A chain drives each wheel of a small vehicle. The driven sprocket bolts to the wheel's inner face and also keeps the wheel's bearing in. Datum: that face, measured inboard.

- Chain: 06B-1 (pitch 9.525, roller 6.35, inner width 5.72, plates 8.2 mm high), centre line 11 mm from the datum.
- Driver: 24 teeth; the wheel must turn at the same speed.
- Wheel hub: 66 mm diameter, six M4 threads on a 52 mm circle, central bore 42 mm.
- A bearing's outer ring sits in that bore, 4 mm below the face; its inner ring is 27 mm over. A fixed axle of 26 mm passes through the sprocket. Only the outer ring may be touched.
- Torque 9.7 N m, both directions; chain open to dust.
- 800 a year.

Equal speed means 24 teeth, so the pitch circle is 73 mm and the chain pulls 9.7 / 0.0365 = 266 N. The piece is turned from C45, the teeth are milled and then induction hardened, because an open chain brings grit.

The toothed plate is 5.3 mm wide to enter the 5.72 mm chain, and its tips taper by 1 mm on each side. A 63 mm hub sets the plate on the chain line. It is as large as the chain allows, since the plates reach in to 64.8 mm diameter.

A spigot of 41.8 mm enters the wheel's bore and is 3.8 mm long. It stops 0.2 mm short of the bearing, so the hub seats on the wheel and the bearing is still kept in. The 37 mm bore stays clear of axle and inner ring.

Six 4.5 mm holes take the M4 screws. The torque puts 9.7 / 0.026 / 6 = 62 N on each, and the chain's side pull adds 266 / 6 = 44 N, so the worst one carries only 106 N.

CAD program (build123d, mm):

```python
"""Wheel sprocket. z = 0 is its inboard face and z points toward the wheel, whose inner face, the brief's datum, is at z = 13.65."""

from math import cos, pi, radians, sin
from build123d import *

EDGE = 0.5                                  # lead-in on shaft ends and bores
CLEAR = {3: 3.2, 4: 4.5, 5: 5.5, 6: 6.6, 8: 9}
WHEEL_Y = 90                                # the wheel's inner face; this and CHAIN_Y count from the middle between the two wheels
BEARING_OD = 42
LIP_T = 4
OUTER_SPACER_ID = 37
HUB_PCD = 52
HUB_SCREWS = 6
SPIGOT_PLAY = 0.2                           # round the sprocket's spigot and at its end, so that the flange seats
CHAIN_P = 9.525
TEETH = 24
CHAIN_Y = 79
PITCH_R = CHAIN_P / 2 / sin(pi / TEETH)
TIP_D, TOOTH_W, TOOTH_TAPER, TAPER_H = 77.5, 5.3, 1, 4
SEAT_R, SEAT_ANGLE, FLANK_R = 3.25, 136, 24
SPROCKET_Y = CHAIN_Y - TOOTH_W / 2
DRIVEN_HUB_D = 63


def polar(radius, angle):
    return radius * cos(radians(angle)), radius * sin(radians(angle))


def rounded(corners, plane=Plane.XY):
    """An outline through corners (x, y) or (x, y, radius)."""
    with BuildSketch() as sketch:
        with BuildLine():
            Polyline([c[:2] for c in corners], close=True)
        make_face()
        for x, y, radius in (c for c in corners if len(c) == 3):
            fillet(sketch.vertices().sort_by_distance((x, y, 0))[0], radius)
    face = sketch.sketch.face()
    return plane * (face if face.normal_at().Z > 0 else -face)


def contour(steps, edge=EDGE, inside=False):
    """Points (r, z) along turned steps [(diameter, end)] that begin at z = 0, with each proud corner chamfered."""
    way, points = (1 if inside else -1), []
    for k, (d, end) in enumerate(steps):
        start = steps[k - 1][1] if k else 0
        proud = [d > 0 and (not 0 <= n < len(steps) or way * (steps[n][0] - d) > 2 * edge) for n in (k - 1, k + 1)]
        points += [(d / 2 + way * edge, start), (d / 2, start + edge)] if proud[0] else [(d / 2, start)]
        points += [(d / 2, end - edge), (d / 2 + way * edge, end)] if proud[1] else [(d / 2, end)]
    return points


def tooth_gap():
    """Root, end of the roller seat, middle and end of the flank of the gap that lies on +x."""
    lean = 180 - SEAT_ANGLE / 2
    seat = Vector(PITCH_R, 0) + Vector(polar(SEAT_R, lean))
    centre = seat + Vector(polar(FLANK_R, lean))
    flank = [centre - Vector(polar(FLANK_R, lean + turn)) for turn in (5, 10)]
    return Vector(PITCH_R - SEAT_R, 0), seat, *flank


def tooth_gaps():
    root, seat, middle, end = tooth_gap()
    with BuildSketch(mode=Mode.PRIVATE) as gap:
        with BuildLine():
            ThreePointArc((seat.X, -seat.Y), root, seat)
            mirror(ThreePointArc(seat, middle, end), Plane.XZ)
            Line(end, (end.X, -end.Y))
        make_face()
    with BuildSketch() as gaps:
        with PolarLocations(0, TEETH):
            add(gap.sketch)
    return gaps.sketch


def tooth_rim():
    """Points (r, z) round the toothed plate, whose teeth taper to enter the chain."""
    tip = TIP_D / 2
    return [(tip - TAPER_H, 0), (tip, TOOTH_TAPER), (tip, TOOTH_W - TOOTH_TAPER), (tip - TAPER_H, TOOTH_W)]


HUB_HOLES = [polar(HUB_PCD / 2, 360 * k / HUB_SCREWS) for k in range(HUB_SCREWS)]
DRIVEN_L = WHEEL_Y - SPROCKET_Y
DRIVEN_HUB = [(DRIVEN_HUB_D, DRIVEN_L), (BEARING_OD - SPIGOT_PLAY, DRIVEN_L + LIP_T - SPIGOT_PLAY)]
DRIVEN_OUTSIDE = tooth_rim() + [(DRIVEN_HUB_D / 2, TOOTH_W)] + contour(DRIVEN_HUB)[2:]
DRIVEN_BORE = [(OUTER_SPACER_ID, DRIVEN_HUB[-1][1])]

with BuildPart() as sprocket:
    revolve(rounded(DRIVEN_OUTSIDE + contour(DRIVEN_BORE, inside=True)[::-1], Plane.XZ), Axis.Z)
    extrude(tooth_gaps(), TOOTH_W, dir=(0, 0, 1), mode=Mode.SUBTRACT)
    with Locations(*[(x, y, DRIVEN_L) for x, y in HUB_HOLES]):
        Hole(CLEAR[4] / 2)

result = sprocket.part
```
